Between the robot's painted chest and its left shoulder there is an open ring. Fill it with a neat dish, in which a light ring will stand.

Use the shoulder's axis as centre, and x from the robot's middle.

- The body covers have a round opening of radius 61. At 60 mm from the axis their outer surface lies at about x = 148 below it, 141 above, 136 in front and 138 behind. The dish's edge should continue that surface.
- The shoulder's fixed tube is 84 across from x = 123 to 137. The light ring stands on its end.
- Two lamp wires, each 1 mm thick, come through 46.5 mm below the axis.

It carries no load beyond a knock or a cleaning cloth. Production is 300 a year.

A visible piece with a curved edge and no load suits sintered PA12, smoothed and painted. At 300 a year it isn't worth a mould of its own.

The floor is a flat ring, 2.2 mm thick, with its face at x = 130.2. That is 6.8 mm behind the tube's end, so the light ring stands clear of the dish. Round it runs a wall, also 2.2 mm, cut off along the body's surface. It is about 18 mm high at the bottom, 11 at the top and 5 to 6 in front.

The outside radius is 60.4 mm, which leaves an even 0.6 mm gap to the covers. At the back a collar 7 mm long, bored 84.3, slides over the tube. It centres the dish and gives the glue its area, so no screw shows. The collar alone would slide and turn freely on the plain tube, and the edge only continues the body's surface if depth and angle are both right: 5° of turn would already make a step of 1 mm. So four feet, 6 mm square, run back from the floor to the frame's side plate, which carries the tube. They meet its face at x = 88, and that sets the depth, within the 0.3 mm or so that sintering holds on their length. The two front feet reach 4 mm further, past the plate's front edge, which lies 45 mm in front of the axis. They have 0.3 mm of play there and the collar has 0.15, over 28 mm from the axis to the feet's far sides. That leaves the dish less than 1° of turn, or 0.2 mm at its edge. It is pressed home and held until the glue sets, without a jig. The wires get a 3.5 mm hole in the floor.

The part in CadQuery (millimetres):

```python
"""Armhole bezel left."""

import math
import cadquery as cq

SHOULDER_Z = 1318
WALL = 2.2
SEAM = 0.6
DRAFT = math.tan(math.radians(0.75))  # of the moulded covers
TORSO_SEAM = 0  # y at which its halves part

# z, half width, front, back, exponent of the section
TORSO_ROWS = [(1013, 121, -95, 100, 3), (1040, 124, -100, 105, 3), (1100, 126, -107, 112, 3), (1170, 134, -113, 117, 3),
              (1246, 148, -113, 118, 3), (1310, 147, -104, 112, 3), (1358, 146, -88, 98, 3), (1380, 140, -80, 86, 2.9),
              (1400, 108, -72, 74, 2.5), (1421, 66, -62, 64, 2.1)]


def skin_section(z, half, front, back, n):
    """A superellipse across Z at z: n is 2 for an ellipse and 6 for nearly a rectangle. Both halves lean in from the seam by the draft."""
    edges = []
    for high in (back - TORSO_SEAM, front - TORSO_SEAM):
        lean, fine = DRAFT * abs(high), []
        for k in range(201):
            t = k * math.pi / 200
            rise = abs(math.sin(t)) ** (2 / n) if 0 < k < 200 else 0
            across = math.copysign(abs(math.cos(t)) ** (2 / n), math.cos(t))
            fine.append(cq.Vector((half - lean * rise) * across, TORSO_SEAM + high * rise, z))
        run = [0]
        for a, b in zip(fine, fine[1:]):
            run.append(run[-1] + (b - a).Length)
        points = [fine[0]]
        for k in range(1, 12):
            s = run[-1] * k / 12
            i = sum(length <= s for length in run) - 1
            points.append(fine[i] + (fine[i + 1] - fine[i]) * ((s - run[i]) / (run[i + 1] - run[i])))
        points.append(fine[-1])
        ways = [cq.Vector(-lean, way * high, 0).normalized() * (run[-1] / 12) for way in (1, -1)]
        edges.append(cq.Edge.makeSpline(points, tangents=ways, parameters=list(range(13)), scale=False))
    return cq.Wire.assembleEdges(edges)


def even(rows, step):
    """Rows at even steps, on curves that pass through the given ones and never overshoot them."""
    steps = [math.hypot(b[0] - a[0], max(abs(v - u) for u, v in zip(a[1:4], b[1:4]))) for a, b in zip(rows, rows[1:])]
    rates = [[(v - u) / h for u, v in zip(a, b)] for a, b, h in zip(rows, rows[1:], steps)]
    slopes = [rates[0], *([2 * p * q / (p + q) if p * q > 0 else 0 for p, q in zip(a, b)] for a, b in zip(rates, rates[1:])), rates[-1]]
    out, count = [], min(max(round(sum(steps) / step), 8), 48)
    for i in range(count):
        s, k = i * sum(steps) / (count - 1), 0
        while k < len(steps) - 1 and s > steps[k]:
            s, k = s - steps[k], k + 1
        t, h = s / steps[k], steps[k]
        out.append([(1 + 2 * t) * (1 - t) ** 2 * a + t * (1 - t) ** 2 * h * p + t * t * (3 - 2 * t) * b + t * t * (t - 1) * h * q
                    for a, b, p, q in zip(rows[k], rows[k + 1], slopes[k], slopes[k + 1])])
    return out


def skin(rows, step=13):
    """The smooth solid through rows."""
    return cq.Workplane(obj=cq.Solid.makeLoft([skin_section(*row) for row in even(rows, step)]))


FAR = 500
TUBE_D = 84
ARMHOLE_R, ARMHOLE_FLOOR = 61, 128
LAMP_LEAD_Z = SHOULDER_Z - TUBE_D / 2 - 4
PLATE_FACE, PLATE_FRONT = 88, -45  # the frame's side plate, which carries the tube: x of its outer face, y of its front edge
FOOT, FOOT_Z, FOOT_LAP, FOOT_PLAY = 6, 25, 4, 0.3  # the dish's feet: width, height above and below the axis; how far the front ones lap the plate's edge, and their play there


def shoulder_plane(x):
    """The workplane square to the shoulder's axis at x."""
    return cq.Workplane("YZ", origin=(x, 0, SHOULDER_Z))


def make_armhole_bezel():
    """The dish in which the shoulder's light ring stands.

    x counts from the robot's middle and z from the floor; the shoulder's axis lies at y = 0 and z = 1318, and the front is toward -y.
    """
    r, floor = ARMHOLE_R - SEAM, ARMHOLE_FLOOR + WALL
    bezel = skin(TORSO_ROWS).intersect(shoulder_plane(ARMHOLE_FLOOR).circle(r).extrude(FAR - ARMHOLE_FLOOR))
    bezel = bezel.union(shoulder_plane(floor - 7).circle(TUBE_D / 2 + 2).extrude(7))

    # the feet set the dish's depth and angle
    feet = (
        shoulder_plane(PLATE_FACE - FOOT_LAP)
        .rarray(-2 * PLATE_FRONT, 2 * FOOT_Z, 2, 2)
        .rect(FOOT, FOOT)
        .extrude(floor - PLATE_FACE + FOOT_LAP)
    )
    # room for the plate
    plate = (
        cq.Workplane("XY")
        .box(PLATE_FACE, FAR, 2 * FAR, centered=(False, False, True))
        .translate((0, PLATE_FRONT - FOOT_PLAY, SHOULDER_Z))
    )
    lamp_lead = cq.Workplane("YZ", origin=(floor, 0, LAMP_LEAD_Z - 0.5)).circle(3.5 / 2).extrude(-WALL)

    return (
        bezel.union(feet)
        .cut(plate)
        .cut(shoulder_plane(floor).circle(r - WALL).extrude(FAR - floor))
        .cut(shoulder_plane(0).circle((TUBE_D + 0.3) / 2).extrude(floor))
        .cut(lamp_lead)
    )


result = make_armhole_bezel()
```
